A suction cup has to be carried 300 mm off a robot's tool axis, with blanks of up to 8 kg, and fed with vacuum from the tool face. That face has a 40 mm bore 8 mm deep, four screws of M6 on a 63 mm circle, at 45° to the line to the cup, a 6 mm pin hole 31.5 mm from the axis towards the cup, and a vacuum outlet 30 mm from the axis, square to that (on the left as one looks from the axis to the cup, with the face overhead), ringed by a 12 mm O-ring. The cup's M12 stud is 36 mm long and must also take a 10.8 mm nut and 6 mm of a hose elbow, while a second elbow, M10 × 1 with a 13.5 mm sealing ring, takes the vacuum off at the side; the arm works in oil mist, and 300 are needed a year.

The stud leaves at most 36 − 10.8 − 6 = 19.2 mm for the bar. The M10 port in its edge wants the thickness, so 18 mm it is, with 4 mm of metal above and below the thread.

Vacuum comes down a 6 mm hole from the O-ring, turns at mid-thickness and leaves through the port. A flat milled on the round head gives the elbow's ring a true face.

The head is 90 mm across and has a low pilot, four screw holes and a pin hole. From it a 36 mm wide shank runs to the cup. With 78 N at its end, the bar sags about 0.45 mm. A slot 120 mm long saves about 70 g.

6061-T6 flat bar is light, and milling gives pilot, pin hole and sealing faces in one set-up. In oil mist it needs no coating.

CAD program (OpenSCAD, mm):

```openscad
// Tool bar.

$fn = 96;
eps = 0.01;

LEAD_IN = 0.5;
CLEAR_6 = 6.6;
CLEAR_12 = 13.5;
DRILL_POINT = 140;

// M10 x 1, here the port for the vacuum elbow
GREASE_D = 10;
GREASE_DRILL = 9;
GREASE_THREAD = 8;

// ISO 9409-1-63-4-M6
TOOL_FLANGE_D = 90;
TOOL_FLANGE_BORE = 40;
TOOL_FLANGE_PCD = 63;
TOOL_FLANGE_COUNT = 4;
TOOL_FLANGE_DOWEL = 6;

BAR_T = 18;
BAR_W = 36;
BAR_REACH = 300;
BAR_SLOT = [120, 12];
BAR_SLOT_X = 200;
BAR_BLEND = 20;
BAR_PILOT = 4;
BAR_PLAY = 0.08;
BAR_DOWEL = 10;
BAR_WAY = 6;
BAR_PORT_Y = 43;

FEED_OUTLET = [0, 30];

pilot = TOOL_FLANGE_BORE - BAR_PLAY;

function point_of(d) = d / 2 / tan(DRILL_POINT / 2);

// A hole down from z = 0, with the drill's point below its depth.
module drilled(d, depth) {
    rotate_extrude()
        polygon([[0, eps], [d / 2, eps], [d / 2, -depth], [0, -depth - point_of(d)]]);
}

module grease_port(depth) {
    translate([0, 0, -GREASE_THREAD - 3])
        cylinder(d = GREASE_D, h = GREASE_THREAD + 3 + eps);
    drilled(GREASE_DRILL, depth);
}

// Two eyes on the x axis, joined by a shank that blends into them.
module paddle(big, small, length, half, blend) {
    offset(r = -blend) offset(delta = blend) {
        circle(d = big);
        translate([length, 0]) circle(d = small);
        translate([0, -half]) square([length, 2 * half]);
    }
}

// The head has a flat, on which the port's elbow seals.
module bar_outline() {
    difference() {
        paddle(TOOL_FLANGE_D, BAR_W + 8, BAR_REACH, BAR_W / 2, BAR_BLEND);
        translate([-TOOL_FLANGE_D / 2, BAR_PORT_Y]) square([TOOL_FLANGE_D, 10]);
    }
}

module slot(size) {
    hull()
        for (i = [-1, 1])
            translate([i * (size[0] - size[1]) / 2, 0]) circle(d = size[1]);
}

module bar() {
    difference() {
        union() {
            translate([0, 0, -BAR_T]) linear_extrude(BAR_T) bar_outline();
            rotate_extrude()
                polygon([
                    [0, -1],
                    [pilot / 2, -1],
                    [pilot / 2, BAR_PILOT - LEAD_IN],
                    [pilot / 2 - LEAD_IN, BAR_PILOT],
                    [0, BAR_PILOT]
                ]);
        }
        // Tool screws and dowel
        for (k = [0 : TOOL_FLANGE_COUNT - 1])
            rotate(45 + 360 * k / TOOL_FLANGE_COUNT)
                translate([TOOL_FLANGE_PCD / 2, 0, 0]) drilled(CLEAR_6, BAR_T + eps);
        translate([TOOL_FLANGE_PCD / 2, 0, 0]) drilled(TOOL_FLANGE_DOWEL, BAR_DOWEL);
        // Cup's stud
        translate([BAR_REACH, 0, 0]) drilled(CLEAR_12, BAR_T + eps);
        translate([BAR_SLOT_X, 0, -BAR_T - eps])
            linear_extrude(BAR_T + 2 * eps) slot(BAR_SLOT);
        // Vacuum comes down from the tool face, and leaves at the side of the head
        translate([0, BAR_PORT_Y, -BAR_T / 2]) rotate([-90, 0, 0])
            grease_port(BAR_PORT_Y - FEED_OUTLET[1] + BAR_WAY / 2);
        translate(FEED_OUTLET) drilled(BAR_WAY, BAR_T / 2);
    }
}

bar();
```
